This is the drive-end terminal of a vacuum capacitor: it closes the vessel, carries 60 A rms at 13.56 MHz and holds the tuning drive. Depths run inward from its mounting face.

- Customer's bus plate: six M3 screws on a 32 mm circle, with a 26 mm centre hole.
- Vessel sleeve: 52 mm outside, 50.8 mm bore, its end at 4.5 deep; brazed.
- Bellows: end at 7.5 deep, with a plain band 46 mm outside and 0.8 long, brazed; its folds leave a 31 mm bore.
- Stem guide: 19.03 mm diameter, pressed in after the furnace; its 22.5 mm flange rests at 11.5 deep.
- Drive housing: M24 × 1 thread from 9 to 3.5 deep, clamping that flange. Its 1.5 mm breather hole, centred 2.5 deep, must reach open air.

The drive pushes inward with 157 N, and with up to 2.5 kN on the guide's flange if forced into its stop. 3,000 a year.

Current, brazing and vacuum call for oxygen-free copper; the many concentric seats call for turning, with the six holes drilled and tapped afterwards.

A bead of 52.6 mm covers the sleeve's end, and a 50.75 mm spigot centres it with 0.05 mm for filler. A rim 0.8 mm high, bored to 46.1 mm, takes only the bellows' plain band, so filler stays off the folds.

The plate is 7.5 mm thick, too thin to hold the guide. A 29 mm boss therefore runs to 18 deep, 1 mm clear of the folds all round. It gives the guide a 19 mm bore 6.5 mm long. The flange's shoulder has about 96 mm² of contact, so 2.5 kN presses with 26 MPa, which soft copper can bear.

A 27 mm recess, 2.5 deep, opens the breather to the gap round the housing. The M3 holes are blind, with 5 mm of thread. A 5 mm deep trough surrounds the mounting ring.

The model, in build123d:

```python
"""Upper plate."""

from math import radians, tan
from build123d import *

BRAZE_GAP = 0.05  # on the diameter of a turned spigot, twice that round the bellows
BREAK = 0.3  # broken edge
SLEEVE_MOUTH = 50.8  # bored to take the plate
RING_D, RING_BORE, FLANK_ANGLE = 36.5, 27, 25
BEAD_D, BEAD_BORE, BEAD_DEPTH, BEAD_H, BEAD_R = 52.6, 50, 2.5, 2, 0.8
TROUGH_DEPTH, TROUGH_R = 5, 2.5
MOUNT_D = 3
MOUNT_PITCH = 0.5
MOUNT_COUNT = 6
MOUNT_PCD = 32
MOUNT_THREAD_L, MOUNT_DRILL_L, MOUNT_POINT = 5, 6, 140  # blind, clear of the vacuum
PLATE_T = 7.5
SLEEVE_SEAT = BEAD_DEPTH + BEAD_H
PLATE_SPIGOT_D = SLEEVE_MOUTH - BRAZE_GAP
HOUSING_RECESS, GUIDE_SEAT, BOSS_D, BOSS_DEPTH = 2.5, 11.5, 29, 18  # the boss holds guide and housing
CARRIER_D = 48
PILOT_D = 19
BELLOWS_D = 46
BELLOWS_CUFF = 0.8  # each end is a plain band at the outside diameter, and only that is brazed
HOUSING_D = 24
HOUSING_PITCH = 1
PLATE_THREAD_DEPTH = 9.5


def rod(d, z0, z1, mode=Mode.ADD):
    """A cylinder on the axis of the piece that is being built."""
    with Locations((0, 0, (z0 + z1) / 2)):
        Cylinder(d / 2, z1 - z0, mode=mode)


def bore(d, z0, z1):
    rod(d, z0, z1, Mode.SUBTRACT)


def rims(piece, *places):
    """The circular edges at each (diameter, height)."""
    circles = piece.edges().filter_by(GeomType.CIRCLE)
    return [e for e in circles for d, z in places if abs(2 * e.radius - d) + (e.arc_center - Vector(0, 0, z)).length < 1e-4]


def drill_point(d, z, angle=118):
    """The cone that a drill leaves above a hole."""
    with Locations((0, 0, z)):
        Cone(d / 2, 0, point_length(d, angle), align=(Align.CENTER, Align.CENTER, Align.MIN), mode=Mode.SUBTRACT)


def point_length(d, angle=118):
    return d / 2 / tan(radians(angle / 2))


def cuff_seat(z):
    """The rim in which a cuff of the bellows is brazed; the first fold stays clear of rim and floor."""
    rod(CARRIER_D, z, z + BELLOWS_CUFF)
    bore(BELLOWS_D + 2 * BRAZE_GAP, z, z + BELLOWS_CUFF)


def end_plate():
    """What both terminals share: bead, spigot, trough and tapped mounting ring."""
    flank_foot = RING_D / 2 + TROUGH_DEPTH * tan(radians(FLANK_ANGLE))
    with BuildPart() as plate:
        rod(BEAD_D, BEAD_DEPTH, SLEEVE_SEAT)
        fillet(rims(plate, (BEAD_D, BEAD_DEPTH)), BEAD_R)
        rod(BEAD_BORE, 0, BEAD_DEPTH)
        rod(PLATE_SPIGOT_D, SLEEVE_SEAT, PLATE_T)
        with BuildSketch(Plane.XZ) as trough:
            Polygon((RING_D / 2, 0), (BEAD_BORE / 2, 0), (BEAD_BORE / 2, TROUGH_DEPTH), (flank_foot, TROUGH_DEPTH), align=None)
            fillet(trough.vertices().group_by(Axis.Y)[-1], TROUGH_R)
        revolve(mode=Mode.SUBTRACT)
        chamfer(rims(plate, (PLATE_SPIGOT_D, PLATE_T)), BREAK)
        with PolarLocations(MOUNT_PCD / 2, MOUNT_COUNT):
            bore(MOUNT_D, 0, MOUNT_THREAD_L)
            bore(MOUNT_D - MOUNT_PITCH, 0, MOUNT_DRILL_L)
            drill_point(MOUNT_D - MOUNT_PITCH, MOUNT_DRILL_L, MOUNT_POINT)
    return plate.part


with BuildPart() as plate:
    add(end_plate())
    cuff_seat(PLATE_T)
    rod(BOSS_D, PLATE_T, BOSS_DEPTH)
    bore(RING_BORE, 0, HOUSING_RECESS)
    bore(HOUSING_D, 0, PLATE_THREAD_DEPTH)
    bore(HOUSING_D - HOUSING_PITCH, 0, GUIDE_SEAT)
    bore(PILOT_D, 0, BOSS_DEPTH)
    chamfer(rims(plate, (PILOT_D, GUIDE_SEAT), (BOSS_D, BOSS_DEPTH)), BREAK)

result = plate.part
```
